Design the part that joins a palletizing robot's waist to its stand and houses its connectors. Datum: waist axis at the stand's face; X forward, Z up, mm.

- Stand: eight M24 threads on an 800 circle, 7.5° either side of each diagonal; 45 mm sleeves stand 14 proud at 37.5° and 217.5°.
- Reducer at Z 215: pilot 160, twelve M16 on 250 (7.5° and 22.5° either side of 60°, 180°, 300°), 10 mm dowel at 22.5°, seal rings 180 and 290, oil outlet at radius 118, 100°. Cables pass through its middle.
- Stop pin, 72 diameter, at X −300: rocks ±16° sideways about Z 80 on a 12 mm axle; takes 33 kN at Z 250.
- Connector plates at X −520, facing back, 176 high: widths 248, 172, 236; centres Y 31, 249, −217, Z 102; M6 screws in their corners, 12 from the sides and 11 from top and bottom.
- Setting pin for the waist's zero: 12 diameter, drops through the waist at X 345, Y 0.

Overturning 30 kN m, torque 9.8 kN m. 800 yearly.

The shape joins a wide bolt circle, a narrow neck, a pocket and a connector hood, so it is one sand casting in ductile iron. A ribbed shell with a skirt about 30 mm thick carries the overturning moment out to the bolts.

It stands on eight feet of 72 mm diameter. The rest of the underside is 4 mm higher, so only the feet are milled.

The neck's top is 46 mm thick. That leaves the M16 holes blind, which matters because oil stands in them. A drilled way leads the reducer's oil to a plug in the neck's side.

The stop pin sits in a pocket with a knee in each flank, at Z 155. A 20 mm radius rounds the knee, so at each end of its swing the shank bears at Z 150, and the axle only has to hold its foot, with 33 × 100 / 70 = 47 kN; a 12 mm pin holds about 100. The hood behind is open at the top for work on the connectors' backs.

From the knee down to the wall round the foot the flanks lean 14°, 2° less than the pin. They stay unmachined, and a sand core can sit 1 mm off. Flanks that leaned 16° would leave the shank only 0.1 mm of play. Where one stood proud, the shank would touch first at Z 95, only 15 mm above the axle, which would face 33 × 155 / 15 = 340 kN. At 14° the flanks are 2 mm clear of the shank there, so it always bears at the knee.

CAD program (CadQuery, mm):

```python
"""Base."""

import math
import cadquery as cq

DRAFT, STOCK, LEAD_IN = 2, 3, 0.8  # castings: draft, machining stock, chamfer at the mouth of a seat
DOWEL_D = 10
DOWEL_IN = 20
ZERO_PIN_D = 12  # the setting pin, which finds the zeros of axes 1 to 3 through two reamed holes each
BASE_PCD, BASE_LIFT, BASE_BOLT_Z, NECK_Z, NECK_T = 800, 4, 85, 215, 46
BASE_BOLT_A = [q + a for q in (45, 135, 225, 315) for a in (-7.5, 7.5)]
SLEEVE_D = 45
SLEEVE_IN_BASE = 14
BOX_H, BOX_HALF, BOX_REAR, BOX_HEEL, PANEL_X = 214, 375, -721, -595, -520  # the hood over the connectors, at the rear of the base
PANEL_W = (248, 172, 236)
PANEL_Y = (31, 249, -217)
PANEL_H = 176
PANEL_Z = 102
PANEL_SCREWS = [[(u * (w / 2 - 12), v * (PANEL_H / 2 - 11)) for u in (-1, 1) for v in (-1, 1)] for w in PANEL_W]
PANEL_WINDOWS = [(-100, 106, -70, 70, 6), (-62, 62, -62, 62, 14), (-104, 94, -62, 62, 14)]  # in the casting, behind each plate
BRIDGE_H, BRIDGE_T, STOP_PIN_X = 200, 30, -300
STOP_D = 72
STOP_PIVOT_Z, STOP_KNEE_Z, STOP_ROCK = 80, 155, 16  # it rocks in a pocket of the base, so that the waist reaches both ends
STOP_AXLE_D = 12
STOP_BOSS_HALF = 56
TOP_COVER, TOP_COVER_X, TOP_COVER_SUNK, TOP_WINDOW = (210, 670), -505, 6, (25, 85, -290, 290)  # a cover lies in the hood's top, over the backs of the connectors
TOP_COVER_SCREWS = [(u, v) for u in (-90, 95) for v in (-320, -107, 107, 320)]
WAIST_DRAIN_R, WAIST_DRAIN_A, WAIST_DRAIN_Z, DRAIN_D, DRAIN_PLUG = 118, 100, 192, 10, (16, 1.5, 10)  # the waist's oil leaves through its carrier and the base's neck; DIN 906
RAMP_X, RAMP_HALF, RAMP_Z, RAMP_SLOPE = (215, 390), 60, 92, 0.3  # the flat on the front of the cone
GAUGE_HOLES_X = (345, 280)  # they take the calibration gauge; the setting pin drops through the frame into the first
LIFTING_EAR, LIFTING_EAR_R, LIFTING_EAR_T = (-332, 150), 34, 28
SPOT_FACE = 2
BASE_CLAMP = (-205, 0, 102)  # low, so that the harness has a long rise to twist in
POSTS = [q + a for q in (60, 180, 300) for a in (-22.5, -7.5, 7.5, 22.5)]
WAIST_SPIGOT, WAIST_OUT_PCD = 160, 250
PITCH = {3: 0.5, 4: 0.7, 5: 0.8, 6: 1, 8: 1.25, 10: 1.5, 12: 1.75, 16: 2, 20: 2.5, 24: 3}
CLEAR = {3: 3.4, 4: 4.5, 5: 5.5, 6: 6.6, 8: 9, 10: 11, 12: 13.5, 16: 17.5, 20: 22, 24: 30}
X, Y, Z = cq.Vector(1, 0, 0), cq.Vector(0, 1, 0), cq.Vector(0, 0, 1)
SIDES = (1, -1)


def circle(pcd, angles, z=0):
    """Points on a bolt circle about Z, at these angles."""
    return [cq.Vector(pcd / 2 * math.cos(math.radians(a)), pcd / 2 * math.sin(math.radians(a)), z) for a in angles]


def radial(point):
    return cq.Vector(point.x, point.y, 0).normalized()


def tangents(rounds):
    """For each line of an outline, the angle of its outward normal."""
    return [math.atan2(b[1] - a[1], b[0] - a[0]) - math.acos((a[2] - b[2]) / math.dist(a[:2], b[:2])) for a, b in zip(rounds, [*rounds[1:], rounds[0]])]


def outline(rounds, plane="XY", offset=0):
    """A closed outline of lines and arcs, anticlockwise round circles (u, v, r)."""
    sketch = cq.Workplane(plane).workplane(offset=offset)
    if len(rounds) == 1:
        u, v, r = rounds[0]
        return sketch.moveTo(u, v).circle(r)
    rim = lambda c, a: (c[0] + c[2] * math.cos(a), c[1] + c[2] * math.sin(a))
    normals = tangents(rounds)
    sketch = sketch.moveTo(*rim(rounds[0], normals[-1]))
    for k, c in enumerate(rounds):
        sweep = (normals[k] - normals[k - 1]) % math.tau
        if k:
            sketch = sketch.lineTo(*rim(c, normals[k - 1]))
        sketch = sketch.threePointArc(rim(c, normals[k - 1] + sweep / 2), rim(c, normals[k]))
    return sketch.close()


def oblong(u0, u1, v0, v1, r):
    return [(u0 + r, v0 + r, r), (u1 - r, v0 + r, r), (u1 - r, v1 - r, r), (u0 + r, v1 - r, r)]


def centred(w, h, r):
    return oblong(-w / 2, w / 2, -h / 2, h / 2, r)


def pad(rounds, z0, z1, edge=0, draft=DRAFT, root=0):
    """An outline extruded from z0 to z1 with draft; edge and root round its two rims."""
    body = outline(rounds).extrude(abs(z1 - z0), taper=draft)
    if edge:
        body = body.faces(">Z").edges().fillet(edge)
    if root:
        body = body.faces("<Z").edges().fillet(root)
    if z1 < z0:
        body = body.mirror("XY")
    return body.translate((0, 0, z0))


def spun(points, blends=()):
    """Points (r, z) revolved about Z; blends are (index of a point, radius)."""
    half = cq.Sketch().polygon([*points, points[0]])
    for k, radius in blends:
        half = half.reset().vertices(cq.selectors.NearestToPointSelector((*points[k], 0))).fillet(radius)
    return cq.Workplane("XZ").placeSketch(half.reset()).revolve(360, (0, 0, 0), (0, 1, 0))


def blend(body, shape, radius):
    """Adds a shape to a body, with a fillet where they meet."""
    old = cq.Compound.makeCompound(body.edges().vals() + shape.edges().vals())
    is_new = lambda e: old.distance(cq.Vertex.makeVertex(*e.positionAt(0.5).toTuple())) > 0.01
    return body.union(shape).edges().filter(is_new).fillet(radius)


def turned(points, at, way):
    """The metal that a round feature takes away; its Z points this way."""
    plane = cq.Plane(at, Z if way.z == 0 else X, way)
    return spun(points).val().moved(cq.Location(plane))


def seat(at, way, d, depth, lead=LEAD_IN):
    """A milled bore with a flat floor."""
    r = d / 2
    mouth = [(r, -lead), (r + lead, 0), (r + lead, STOCK)] if lead else [(r, STOCK)]
    return turned([(0, -depth), (r, -depth), *mouth, (0, STOCK)], at, way)


def drilled(at, way, d, depth, tap=0, thread=0):
    r = d / 2
    mouth = [(r, -thread), (tap / 2, -thread), (tap / 2, 1)] if tap else [(r, 1)]
    return turned([(0, -depth - 0.6 * r), (r, -depth), *mouth, (0, 1)], at, way)


def tapped(at, way, size, thread, pitch=None):
    pitch = pitch or PITCH[size]
    return drilled(at, way, round(size - pitch, 1), thread + 2 * pitch, size, thread)


BASE_PLAN = [(-250, -305, 120), (130, -275, 150), (235, -165, 150), (265, 0, 150), (235, 165, 150), (130, 275, 150), (-250, 305, 120)]
BASE_BOLTS = circle(BASE_PCD, BASE_BOLT_A)
SLEEVES = [BASE_BOLTS[0], BASE_BOLTS[4]]
GAUGE_HOLES = [cq.Vector(x, 0, RAMP_Z + RAMP_SLOPE * (RAMP_X[1] - x) - 5) for x in GAUGE_HOLES_X]
TOP_COVER_AT = cq.Vector(TOP_COVER_X, 0, BOX_H - TOP_COVER_SUNK)
WAIST_OIL_WAY, WAIST_DRAIN = circle(2 * WAIST_DRAIN_R, [WAIST_DRAIN_A])[0], circle(428, [WAIST_DRAIN_A], WAIST_DRAIN_Z)[0]
STOP_PIVOT = cq.Vector(STOP_PIN_X, 0, STOP_PIVOT_Z)


def base_skin():
    """A shell on eight feet, with a hood at the rear."""
    hood = pad(oblong(BOX_REAR - 8, -346, -BOX_HALF, BOX_HALF, 22), BASE_LIFT, BOX_H, 8)
    hood = hood.cut(
        cq.Workplane("XZ")
        .polyline([(BOX_REAR - 12, 0), (BOX_HEEL, 0), (BOX_REAR - 12, BOX_H)]).close()
        .polyline([(-340, 160), (-340, BOX_H + 2), (-386, BOX_H + 2)]).close()
        .extrude(BOX_HALF + 10, both=True)
    )
    hood = hood.cut(pad(centred(TOP_COVER[0] + 10, TOP_COVER[1] + 10, 17), 0, 20, 0, -10, root=2).translate(TOP_COVER_AT))

    ramp_z = lambda x: RAMP_Z + RAMP_SLOPE * (RAMP_X[1] - x)
    x0, x1 = RAMP_X[0] - 15, RAMP_X[1] + 10
    ramp = pad(oblong(*RAMP_X, -RAMP_HALF, RAMP_HALF, 10), 80, 160).intersect(
        cq.Workplane("XZ").polyline([(x0, 0), (x1, 0), (x1, ramp_z(x1)), (x0, ramp_z(x0))]).close().extrude(RAMP_HALF + 10, both=True)
    )

    (x, z), r = LIFTING_EAR, LIFTING_EAR_R
    ears = (
        cq.Workplane("XY").workplane(offset=40)
        .pushPoints([(x, s * (BOX_HALF - LIFTING_EAR_T / 2 - 3)) for s in SIDES])
        .rect(140, LIFTING_EAR_T)
        .extrude(BOX_H - 40, taper=DRAFT)
        .intersect(outline([(x - 30, 20, r), (x + 12, 20, r), (x, z, r), (x - 22, z, r)], "XZ").extrude(BOX_HALF, both=True))
    )

    part = pad(BASE_PLAN, BASE_LIFT, 90, 16, 4)
    part = part.union(spun([(0, 70), (384, 70), (380, 89), (250, 128), (214, 178), (212, NECK_Z), (0, NECK_Z)], [(3, 80), (4, 30)]))
    part = blend(part, hood, 8)
    part = blend(part, pad(oblong(-420, -150, -122, 122, 30), BASE_LIFT, BRIDGE_H, 14), 6)
    for p in BASE_BOLTS:
        part = part.union(pad([(p.x, p.y, 36)], BASE_LIFT, 0))
    part = part.union(ramp).union(ears)
    for k in (0, 6):  # hollows round the front bolts
        part = part.cut(pad([(p.x, p.y, 46) for p in BASE_BOLTS[k:k + 2]], BASE_BOLT_Z + SPOT_FACE, 125, 0, -10, root=4))
    return part


def stop_pocket():
    """At each end of its swing the stop pin bears on a knee. A wall backs its foot, and above the knee it has room to bend."""
    lean, lip, half = math.radians(STOP_ROCK), BRIDGE_H - 6, STOP_D / 2 + 1.4
    shank = lambda z: (z - STOP_PIVOT_Z) * math.tan(lean) + (STOP_D / 2 + 0.1) / math.cos(lean)
    wall, knee = shank(STOP_PIVOT_Z + 15), shank(STOP_KNEE_Z)
    foot = STOP_KNEE_Z - (knee - wall) / math.tan(math.radians(STOP_ROCK - 2))  # the flanks stay as cast, so they fall back from the shank below the knee
    mouth = knee + lip - STOP_KNEE_Z
    side = [(wall, 40), (wall, foot), (knee, STOP_KNEE_Z), (mouth, lip)]
    pocket = (
        cq.Workplane("YZ").workplane(offset=STOP_PIN_X)
        .polyline([*side, *[(-y, z) for y, z in side[::-1]]]).close()
        .extrude(half, both=True)
        .edges("|X").filter(lambda e: abs(e.Center().z - STOP_KNEE_Z) < 0.1).fillet(20)
    )
    return pocket.union(cq.Workplane("XY", origin=(STOP_PIN_X, 0, lip)).rect(2 * half, 2 * mouth).extrude(30, taper=DRAFT))


def base_rooms():
    """The ribbed hollow below, the recess for the three rear plates, and the windows behind them."""
    under = NECK_Z - NECK_T
    hollow = pad([(u, v, r - 30) for u, v, r in BASE_PLAN], BASE_LIFT - 1, 60, 12)
    hollow = hollow.union(spun([(0, 40), (372, 40), (368, 58), (222, 104), (186, 150), (184, under), (0, under)], [(3, 60), (5, 8)]))
    hollow = hollow.union(pad(oblong(PANEL_X + 22, -380, 28 - BOX_HALF, BOX_HALF - 28, 30), BASE_LIFT - 1, BOX_H - 26, 20))
    hollow = hollow.union(pad(oblong(-420, -120, -92, 92, 20), BASE_LIFT - 1, BRIDGE_H - BRIDGE_T, 10))
    # boss round the stop pin
    hollow = hollow.cut(
        outline([(-52, 70, 15), (52, 70, 15), (104, 106, 15), (104, 170, 15), (-104, 170, 15), (-104, 106, 15)], "YZ", STOP_PIN_X - STOP_BOSS_HALF)
        .extrude(2 * STOP_BOSS_HALF)
        .faces("<X or >X").edges().fillet(6)
    )
    # rib for the cable clamp
    hollow = hollow.cut(pad([(STOP_PIN_X + STOP_BOSS_HALF, 0, 15), (*BASE_CLAMP[:2], 15)], under + 5, BASE_CLAMP[2]))
    hollow = hollow.union(stop_pocket()).union(pad(oblong(*TOP_WINDOW, 14), -40, 30).translate(TOP_COVER_AT))
    hollow = hollow.union(pad([(0, 0, WAIST_SPIGOT / 2 - 3)], under - 1, NECK_Z + 30))
    for k in range(0, 8, 2):
        hollow = hollow.cut(pad([(p.x, p.y, 40) for p in BASE_BOLTS[k:k + 2]], 80, 0))
    for a in (0, 70, 110, -70, -110):  # ribs
        hollow = hollow.cut(pad([(205, 0, 14), (400, 0, 14)], 150, 24).rotate((0, 0, 0), (0, 0, 1), a))
    recess = outline(oblong(28 - BOX_HALF, BOX_HALF - 28, -20, BOX_H - 18, 5), "YZ", PANEL_X).extrude(-(PANEL_X - BOX_REAR + 20))
    panels = [cq.Plane(cq.Vector(PANEL_X, y, PANEL_Z), -Y, -X) for y in PANEL_Y]
    return [hollow, recess, *[outline(oblong(*window), panel, 5).extrude(-39) for panel, window in zip(panels, PANEL_WINDOWS)]]


seats = [
    *[seat(p, -Z, SLEEVE_D, SLEEVE_IN_BASE + 1) for p in SLEEVES],
    seat(Z * NECK_Z, Z, WAIST_SPIGOT, 8),
    *[seat(p + Z * (BASE_BOLT_Z + 14), Z, 53, 14, 0) for p in BASE_BOLTS],
    *[seat(p + Z * 10, Z, 26, 10, 0) for p in GAUGE_HOLES],
]
holes = [
    *[drilled(p + Z * BASE_BOLT_Z, Z, CLEAR[24], BASE_BOLT_Z + 2) for p in BASE_BOLTS],
    *[tapped(p, Z, 16, 33) for p in circle(WAIST_OUT_PCD, POSTS, NECK_Z)],  # blind, as oil stands in them
    drilled(circle(WAIST_OUT_PCD, [22.5], NECK_Z)[0], Z, DOWEL_D, DOWEL_IN + 3),
    *[drilled(p, Z, ZERO_PIN_D, 20) for p in GAUGE_HOLES],
    *[drilled(cq.Vector(LIFTING_EAR[0], s * BOX_HALF, LIFTING_EAR[1]), Y * s, 24, LIFTING_EAR_T + 8) for s in SIDES],
    *[tapped(cq.Vector(PANEL_X, y - u, PANEL_Z + v), -X, 6, 12) for y, points in zip(PANEL_Y, PANEL_SCREWS) for u, v in points],
    *[tapped(TOP_COVER_AT + cq.Vector(u, v, 0), Z, 6, 24) for u, v in TOP_COVER_SCREWS],
    tapped(cq.Vector(*BASE_CLAMP), -Z, 8, 16),
    drilled(STOP_PIVOT - X * STOP_BOSS_HALF, -X, STOP_AXLE_D, 2 * STOP_BOSS_HALF + 2),
    drilled(WAIST_OIL_WAY + Z * NECK_Z, Z, DRAIN_D, NECK_Z - WAIST_DRAIN_Z + 2),
    drilled(WAIST_DRAIN, radial(WAIST_DRAIN), DRAIN_D + 2, 102),
    tapped(WAIST_DRAIN, radial(WAIST_DRAIN), DRAIN_PLUG[0], 16, DRAIN_PLUG[1]),
    *[drilled(cq.Vector(0, s * 385, 96), Z, 9, 100) for s in SIDES],
]

part = base_skin()
for room in base_rooms():
    part = part.cut(room)
for cut in seats:
    part = part.cut(cq.Workplane(obj=cut))
part = part.cut(cq.Workplane("XY").newObject(holes))

result = part
```
